Close the gear room of a helicopter servo and hang the servo in the model. Take x from the case's middle and heights from the joint with the frame below.

- Frame: 39 x 19.2 outline, with locating lips 0.8 high just inside the wall. Four 2 mm thread-forming screws at ±17.3, ±7.4 rise to 6.0.
- Mounting: face at 3.0, four rubber mounts in 4.5 holes, pattern 48 x 10. Nothing but the shaft above 14.
- Output, x = 10: bearing 6 x 10 x 3 with its underside at 9.4, side load 73 N. The 6 mm shaft passes out.
- Gear pins ending at 10.4: 2 mm at x = -1, 77 N across the case; 1.5 mm at x = -10. Gears reach 8.4; the one at x = -1 is 14.7 across. The largest wheel is 16.3 across, at x = 10, up to 4.7.
- A lug on the output (1.8 wide, radius 6.8, height 3.8 to 8.5, pointing to +x at neutral) must stop 96 degrees each way at 0.64 N m.
- Label: 8.9 x 13.8.

Outdoor use, -10 to 50 °C; 30,000 a year.

The cover takes the link's pull, the pins' upper ends and the mounts, so I mould it in one piece of PBT with 30% glass. Everything pulls along the height, including the mounting holes, which open to the flange tips through 3.3 mm slots.

The walls are 1.1 mm, and 0.8 mm where the frame's lips enter, because the largest wheel leaves little of the 19.2 mm width. The flanges are 2.3 mm thick, each with a middle rib and a 1.1 mm blend to the end wall.

The bearing presses into a 9.97 mm seat under a round boss, and the shoulder above touches only its outer ring. The middle pin gets a close hole, stayed by a rib across the roof. The far pin gets a slot 0.1 mm longer than wide: it stays close across the case, where the teeth push, and forgives spacing errors along it. Two L-shaped ribs meet the lug flat at 96 degrees. The screws cut their own threads in 1.7 mm pilots in the corner posts. The label lies in a 0.3 mm recess.

CAD program (build123d, mm):

```python
"""Top cover."""

from math import radians, tan
from build123d import *

CASE_L, CASE_W, CORNER_R = 39, 19.2, 1.2
COVER_Z = 27.5
DRAFT = 0.6  # degrees
COVER_WALL = 1.1
PLATE = 1.2
SCREW_X, SCREW_Y = 17.3, 7.4
SCREW_L = 32
SCREW_CLEAR_D = 2.3
SCREW_PILOT_D = 1.7
COVER_LOBE_R = 1.95
NOTCH_H = 1.5
LIP_H = 0.8
ROOT_R = 0.35  # fillet of inside corners
RIM, REBATE_H = 0.8, 1  # what the cover's rebate leaves of its wall, and its depth
SEAM = 0.1  # broken edge between cover and frame
FLANGE_Z, FLANGE_T, FLANGE_L, FLANGE_W, FLANGE_BLEND, BLEND_W = 30.5, 2.3, 55, 18.8, 1.1, 16
MOUNT_L, MOUNT_W, MOUNT_D, MOUNT_SLOT = 48, 10, 4.5, 3.3  # standard servo mounting pattern
RIB_T, RIB_FLAT, FLANGE_FLARE, FLARE_W = 1.2, 1.9, 1.2, 19.16
SHOULDER_Z, BEVEL_Z, ROOF_Z = 36.3, 38.5, 39
SHOULDER_R, BEVEL_W, ROOF_W = 0.4, 17, 15.8
CREASE_X, CREASE_W, FACET_X, TAIL_X, TAIL_R = -11.4, 15.2, -9.8, 17.9, 4.5  # the roof's outline
STRIP_X, STRIP_W, STRIP_H, STRIP_PITCH = -18.6, 1.1, 0.12, 2
STRIP_LENGTHS = (5.3, 6.7, 5.5, 4.5, 5.1)
LABEL_X = -5
LABEL_L = 9.3
LABEL_W = 14.2
LABEL_R = 0.9
LABEL_T = 0.3
BOSS_D, BOSS_Z, BOSS_EDGE, BOSS_BLEND, SHAFT_HOLE_D = 12.3, 41, 0.4, 0.5, 6.3
CEILING_Z, EAVES_Z, CEILING_W = ROOF_Z - PLATE, 35.4, 14.6
STAGES = ((9, 48, 0.3, 0.42, 20, 0.07), (11, 49, 0.3, 0.25, 25, 0.05), (9, 31, 0.45, 0.2, 25, 0.06), (12, 28, 0.55, 0.15, 22.5, 0.055))
CENTRES = [module * (pinion + wheel) / 2 for pinion, wheel, module, *_ in STAGES]
OUTPUT_X = 10
MIDDLE_X = OUTPUT_X - CENTRES[3]
FAR_X = MIDDLE_X - CENTRES[2]
GEAR1_Z, GEAR_GAP, END_PLAY = 23.8, 0.3, 0.2
FACES = (1.2, 1.7, 3.4, 4.9)  # face widths of the four wheels
GEAR2_Z = GEAR1_Z + FACES[0] + GEAR_GAP
OUTPUT_Z = GEAR2_Z + FACES[1] + GEAR_GAP
WHEEL3_Z = OUTPUT_Z + FACES[3] + GEAR_GAP
TRAIN_TOP_Z = WHEEL3_Z + FACES[2]
MIDDLE_PIN, FAR_PIN, PIN_TOP_Z = (2, 16), (1.5, 10), 37.9  # diameter and length
PIN_SLIP = 0.01
PIN_LEAD = 0.15
FAR_SLOT = 0.1  # the far pin's socket in the cover is a slot, longer than wide by this
MIDDLE_BOSS_R = 2.3
FAR_BOSS_R = 1.5
STAY_T = 1
COVER_STAY_Z = 36.6
STOP_ANGLE = 96
UPPER_BEARING, UPPER_Z = (6, 10, 3), 36.9  # MR106ZZ: bore, outside, width
LOWER_BEARING = (5, 8, 2.5)  # MR85ZZ
RING_T, LEAD_IN = 0.5, 0.3  # bearing ring's land, chamfers
PRESS = 0.03
LUG_W = 1.8
STOP_T = 1.1
STOP_L = 3.3
CORNERS = [(sx * SCREW_X, sy * SCREW_Y) for sx in (-1, 1) for sy in (-1, 1)]
UP = (Align.CENTER, Align.CENTER, Align.MIN)
SLOPE = tan(radians(DRAFT))


def room(wall, lobe_r, z=0):
    """The inside of the case: a rectangle less the four corner posts."""
    with BuildSketch(Plane.XY.offset(z)) as outline:
        Rectangle(CASE_L - 2 * wall, CASE_W - 2 * wall)
        with Locations(*[(x * (1 + lobe_r / SCREW_X), y * (1 + lobe_r / SCREW_Y)) for x, y in CORNERS]):
            RectangleRounded(4 * lobe_r, 4 * lobe_r, lobe_r, mode=Mode.SUBTRACT)
    return outline.sketch


def drafted_room(wall, lobe_r, mouth, floor):
    """Sections of a moulded room at its mouth and its floor."""
    lean = abs(floor - mouth) * SLOPE
    return [room(wall, lobe_r, mouth), room(wall + lean, lobe_r + lean, floor)]


def crown(z, front_x, front_w, facet_x, width, tail_x, tail_r, facet_r):
    """A level section of the cover: a facet at each corner of the motor end, a radius at each of the lead end."""
    with BuildSketch(Plane.XY.offset(z)) as outline:
        with BuildLine():
            for side in (-1, 1):
                RadiusArc((front_x, side * front_w / 2), (facet_x, side * width / 2), side * facet_r)
                Line((facet_x, side * width / 2), (tail_x - tail_r, side * width / 2))
                RadiusArc((tail_x - tail_r, side * width / 2), (tail_x, side * (width / 2 - tail_r)), side * tail_r)
            Line((front_x, -front_w / 2), (front_x, front_w / 2))
            Line((tail_x, tail_r - width / 2), (tail_x, width / 2 - tail_r))
        make_face()
    return outline.sketch


def square_crown(z, inset):
    end, width = CASE_L / 2 - inset, CASE_W - 2 * inset
    return crown(z, -end, width - 2 * SHOULDER_R, SHOULDER_R - end, width, end, SHOULDER_R, SHOULDER_R)


def turned(x, *points, rounded=None):
    """A half section (radius, height) about the upright axis at x; its corners at the height `rounded` are filleted."""
    with BuildSketch(Plane.XZ) as outline:
        Polygon(*[(x + radius, z) for radius, z in points], align=None)
        if rounded is not None:
            fillet(outline.vertices().filter_by(lambda v: abs(v.Y - rounded) < 0.01 and v.X > x + 0.01), ROOT_R)
    return outline.sketch


def upright(x):
    return Axis((x, 0, 0), (0, 0, 1))


def pin_sockets(z, play):
    """A hole for the middle pin and a slot for the far one: both are close across the line of centres, where the tooth forces act."""
    with BuildSketch(Plane.XY.offset(z)) as outline:
        with Locations((MIDDLE_X, 0)):
            Circle((MIDDLE_PIN[0] + play) / 2)
        with Locations((FAR_X, 0)):
            SlotCenterToCenter(FAR_SLOT, FAR_PIN[0] + play)
    return outline.sketch


flange, shoulder, roof, boss = (z - COVER_Z for z in (FLANGE_Z, SHOULDER_Z, ROOF_Z, BOSS_Z))
eaves, ceiling, thrust, bearing = (z - COVER_Z for z in (EAVES_Z, CEILING_Z, TRAIN_TOP_Z + END_PLAY, UPPER_Z))
flange_top, lean = flange + FLANGE_T, (shoulder - flange) * SLOPE
end_x, share = CASE_L / 2 - lean, (ROOF_Z - BEVEL_Z) / (ROOF_Z - SHOULDER_Z)
slope = Plane((-end_x, 0, shoulder), x_dir=(CREASE_X + end_x, 0, roof - shoulder), z_dir=(shoulder - roof, 0, CREASE_X + end_x))
seat_r, seat_top = (UPPER_BEARING[1] - PRESS) / 2, bearing + UPPER_BEARING[2]
with BuildPart() as hollow:
    loft(drafted_room(COVER_WALL, COVER_LOBE_R, 0, ceiling), ruled=True)
    with BuildPart(mode=Mode.INTERSECT):
        loft([square_crown(eaves, COVER_WALL), crown(ceiling, CREASE_X + END_PLAY, CEILING_W - 1, FACET_X, CEILING_W, TAIL_X - COVER_WALL, TAIL_R - COVER_WALL, 10)], ruled=True)
        extrude(square_crown(eaves, COVER_WALL), -eaves)
with BuildPart() as cover:
    # walls, bevels and roof
    with BuildSketch():
        RectangleRounded(CASE_L, CASE_W, CORNER_R)
    extrude(amount=flange)
    chamfer(cover.edges().group_by(Axis.Z)[0], SEAM)
    bevel = crown(BEVEL_Z - COVER_Z, CREASE_X - share * (CREASE_X + end_x), CREASE_W + share * (CASE_W - 2 * (lean + SHOULDER_R) - CREASE_W),
                  FACET_X, BEVEL_W, TAIL_X + share * (end_x - TAIL_X), TAIL_R + SHOULDER_R, 30)
    loft([square_crown(flange, 0), square_crown(shoulder, lean), bevel, crown(roof, CREASE_X, CREASE_W, FACET_X, ROOF_W, TAIL_X, TAIL_R, 10)], ruled=True)
    # flanges with slotted holes; their sides flare into the walls
    with BuildSketch(Plane.XY.offset(flange)):
        RectangleRounded(FLANGE_L, FLANGE_W, CORNER_R)
        flare = [(CASE_L / 2 - SHOULDER_R + FLANGE_FLARE, FLANGE_W / 2), (CASE_L / 2 - SHOULDER_R, FLARE_W / 2)]
        flare += [(-x, y) for x, y in reversed(flare)]
        Polygon(*flare, *[(-x, -y) for x, y in flare], align=None)
        with GridLocations(MOUNT_L, MOUNT_W, 2, 2):
            Circle(MOUNT_D / 2, mode=Mode.SUBTRACT)
        with GridLocations(FLANGE_L, MOUNT_W, 2, 2):
            Rectangle(FLANGE_L - MOUNT_L, MOUNT_SLOT, mode=Mode.SUBTRACT)
    extrude(amount=FLANGE_T, taper=DRAFT)
    # blends and ribs between flange and end wall
    with BuildSketch(Plane.XZ):
        with Locations((0, flange_top)):
            Rectangle(2 * (end_x + FLANGE_BLEND), 2 * FLANGE_BLEND)
        with Locations(*[(side * (end_x + FLANGE_BLEND), flange_top + FLANGE_BLEND) for side in (-1, 1)]):
            Circle(FLANGE_BLEND, mode=Mode.SUBTRACT)
    extrude(amount=BLEND_W / 2, both=True)
    with BuildSketch(Plane.XY.offset(flange_top)):
        Rectangle(FLANGE_L - 2 * END_PLAY, RIB_T)
    rib = extrude(amount=shoulder - flange_top - END_PLAY / 2, taper=DRAFT, mode=Mode.PRIVATE)
    with BuildSketch(Plane.XZ):
        tip, knee = FLANGE_L / 2 - END_PLAY, end_x + RIB_FLAT
        Polygon((-tip, flange_top), (tip, flange_top), (knee, shoulder), (-knee, shoulder), align=None)
    add(rib & extrude(amount=RIB_T, both=True, mode=Mode.PRIVATE))
    # strips on the slope, label recess, output boss
    with BuildSketch(slope):
        for k, length in enumerate(STRIP_LENGTHS):
            with Locations((STRIP_X + end_x + length / 2, (k - 2) * STRIP_PITCH)):
                Rectangle(length, STRIP_W)
    extrude(amount=STRIP_H, taper=25)
    with BuildSketch(Plane.XY.offset(roof)):
        with Locations((LABEL_X, 0)):
            RectangleRounded(LABEL_L, LABEL_W, LABEL_R)
    extrude(amount=-LABEL_T, mode=Mode.SUBTRACT)
    with Locations((OUTPUT_X, 0, roof)):
        Cone(BOSS_D / 2, BOSS_D / 2 - (boss - roof) * SLOPE, boss - roof, align=UP)
    rims = [edge for edge in cover.edges().filter_by(GeomType.CIRCLE) if edge.is_closed and edge.radius > BOSS_D / 2 - END_PLAY]
    fillet([edge for edge in rims if edge.arc_center.Z > boss - END_PLAY], BOSS_EDGE)
    fillet([edge for edge in rims if edge.arc_center.Z < roof + END_PLAY], BOSS_BLEND)
    # gear room and the rebate for the frame's lips
    add(hollow.part, mode=Mode.SUBTRACT)
    extrude(room(RIM, COVER_LOBE_R), REBATE_H, mode=Mode.SUBTRACT)
    # seat of the upper bearing; its shoulder touches the outer ring only
    revolve(turned(OUTPUT_X, (0, bearing), (seat_r + COVER_WALL, bearing), (seat_r + COVER_WALL + END_PLAY, ceiling + END_PLAY), (0, ceiling + END_PLAY)), upright(OUTPUT_X))
    revolve(turned(OUTPUT_X, (0, bearing), (seat_r + LEAD_IN, bearing), (seat_r, bearing + LEAD_IN), (seat_r, seat_top), (seat_r - RING_T, seat_top),
                   (seat_r - RING_T, seat_top + END_PLAY), (SHAFT_HOLE_D / 2, seat_top + END_PLAY), (SHAFT_HOLE_D / 2, boss), (0, boss)), upright(OUTPUT_X), mode=Mode.SUBTRACT)
    # sockets of the gear pins; a rib across the roof stays the middle one
    with BuildSketch(Plane.XY.offset(COVER_STAY_Z - COVER_Z)):
        with Locations((MIDDLE_X, 0)):
            Rectangle(STAY_T, CEILING_W + 2 * COVER_WALL)
    extrude(amount=CEILING_Z - COVER_STAY_Z + END_PLAY, taper=-DRAFT)
    for x, radius in ((MIDDLE_X, MIDDLE_BOSS_R), (FAR_X, FAR_BOSS_R)):
        with Locations((x, 0, thrust)):
            Cone(radius, radius + LEAD_IN, ceiling - thrust + END_PLAY, align=UP)
    extrude(pin_sockets(thrust, PIN_SLIP), PIN_TOP_Z + END_PLAY - COVER_Z - thrust, mode=Mode.SUBTRACT)
    extrude(pin_sockets(thrust, PIN_SLIP + 2 * PIN_LEAD), PIN_LEAD, taper=45, mode=Mode.SUBTRACT)
    # two L-shaped ribs that the output's lug meets flat, beyond the controller's range
    face = LUG_W / 2 - (WHEEL3_Z - OUTPUT_Z - LOWER_BEARING[2] - LEAD_IN - PLATE) * SLOPE
    stop_in, stop_out = seat_r + LEAD_IN, CASE_W / 2 - COVER_WALL + RING_T
    with BuildSketch(Plane.XY.offset(WHEEL3_Z - COVER_Z)):
        for side in (-1, 1):
            with Locations(Location((OUTPUT_X, 0), side * STOP_ANGLE)):
                for radial, round_about in ((stop_out - stop_in, STOP_T), (STOP_T, STOP_L)):
                    with Locations((stop_in + radial / 2, side * (face + round_about / 2))):
                        Rectangle(radial, round_about)
    ribs = extrude(amount=CEILING_Z - WHEEL3_Z + END_PLAY / 2, taper=-DRAFT, mode=Mode.PRIVATE)
    add(ribs & hollow.part)
    # pilot holes of the case screws
    with Locations(*CORNERS):
        Cylinder(SCREW_PILOT_D / 2, NOTCH_H + SCREW_L + 2 - COVER_Z, align=UP, mode=Mode.SUBTRACT)
        Cone(SCREW_CLEAR_D / 2, SCREW_PILOT_D / 2, LIP_H, align=UP, mode=Mode.SUBTRACT)

result = cover.part
```
